A robot's lamp head rides on two guide rods and is lifted by an actuator between them. This part joins all three to the head's floor.

- Datum: top of the 2 mm floor sheet, on the actuator's axis; y runs fore and aft.
- Guide rods: 16 mm, at y ±40, rising through the floor; their top ends are tapped M6.
- Actuator rod: 20 mm, at the centre, ending 31 up. A 6 mm cross pin goes through it 21 up, along x; the pin's clips sit 33.2 apart.
- Floor sheet: 5.5 holes at x ±9, y ±58.
- A conduit nut on the floor reaches to x −26. The head's roof is 60 up.
- Loads: 300 N along the actuator; 100 N sideways, 177 up.
- One per robot, 24 a year.

The rods must stand parallel or the head binds, so both seats and the actuator's bore are made from below in one set-up. The body is a length of 6061-T6 bar, 32 × 132 × 40, sawn and bored.

The 32 width fits between the pin's clips with 1.2 to spare. Each rod sits 31 deep in a 16 mm seat, drawn up by an M6 screw through the 9 mm left above it. The sideways push gives each seat 100 × 177 / 2 = 8.9 N m; over 31 mm that presses with 6 × 8850 / (16 × 31²) = 3.5 MPa, so the seats won't wear loose.

The centre bore is 20.5, which leaves the actuator free to settle, since the rods do the guiding. The pin hole is 6.1, drilled across in a jig. Four M5 threads, 12 deep, hold the floor sheet from below, and a length of 132 leaves 8 beyond their centres.

The model, in build123d:

```python
"""Head block."""

import math
from collections import namedtuple
from build123d import *

HEAD_Z = (1432, 1497)
SEAT_Z = 945
SHEET = 2  # the head's floor sheet
ROD_D = 16
ROD_Y = 40
ROD_SEAT = 31
RAM_D = 20
LIFT_PIN_Z = (SEAT_Z + 20, 1455)
PIN_HOLE = 6.1
HEAD_BLOCK = (32, 132, 40)
HEAD_BOLTS = (18, 116)
HEAD_FLOOR = HEAD_Z[0] + SHEET


def pm(v):
    return -v, v


def grid(wide, long):
    return [(x, y) for x in pm(wide / 2) for y in pm(long / 2)]


UP = (0, 0, 1)
OUT = (1, 0, 0)
PITCH = {3: 0.5, 4: 0.7, 5: 0.8, 6: 1}
LEAD_IN = 0.5
Bore = namedtuple("Bore", "kind d depth at along")


def bores(kind, d, depth, along, *points):
    """kind: through, sunk (through, for a flush rivet nut), blind, tap, blind tap (depth of the thread), ream, blind ream, seat (bored, flat floor) or recess (milled)."""
    return [Bore(kind, d, depth, tuple(at), along) for at in points]


def drill_point(d):
    return d / 2 / math.tan(math.radians(59))


def drilled(holes):
    """Cuts the holes from the part in hand."""
    cutters = []
    for hole in holes:
        r, z = hole.d / 2, hole.depth
        mouth = [(0, 0), (r + LEAD_IN, 0), (r, LEAD_IN)] if hole.kind in ("sunk", "ream", "blind ream", "seat") else [(0, 0), (r, 0)]
        if hole.kind == "blind tap":
            core, floor = hole.d - PITCH[hole.d], z + 3 * PITCH[hole.d]
            end = [(core / 2, z), (core / 2, floor), (0, floor + drill_point(core))]
        else:
            end = [(0, z + drill_point(hole.d) * (hole.kind in ("blind", "blind ream")))]
        section = Face(Wire.make_polygon([(u, 0, w) for u, w in (*mouth, (r, z), *end)]))
        cutters.append(Plane(hole.at, z_dir=hole.along) * Solid.revolve(section, 360, Axis.Z))
    for cutter in cutters:
        add(cutter, mode=Mode.SUBTRACT)


HEAD_BLOCK_HOLES = (bores("through", 6.6, HEAD_BLOCK[2], UP, *((0, y, 0) for y in pm(ROD_Y))) + bores("seat", ROD_D, ROD_SEAT, UP, *((0, y, 0) for y in pm(ROD_Y)))
                    + bores("through", RAM_D + 0.5, HEAD_BLOCK[2], UP, (0, 0, 0)) + bores("blind tap", 5, 12, UP, *((*at, 0) for at in grid(*HEAD_BOLTS)))
                    + bores("through", PIN_HOLE, HEAD_BLOCK[0], OUT, (-HEAD_BLOCK[0] / 2, 0, LIFT_PIN_Z[1] - HEAD_FLOOR)))
flat = Rectangle(*HEAD_BLOCK[:2])
thickness = HEAD_BLOCK[2]
holes = HEAD_BLOCK_HOLES

with BuildPart() as part:
    extrude(flat, amount=thickness, dir=UP)
    drilled(holes)

result = part.part
```
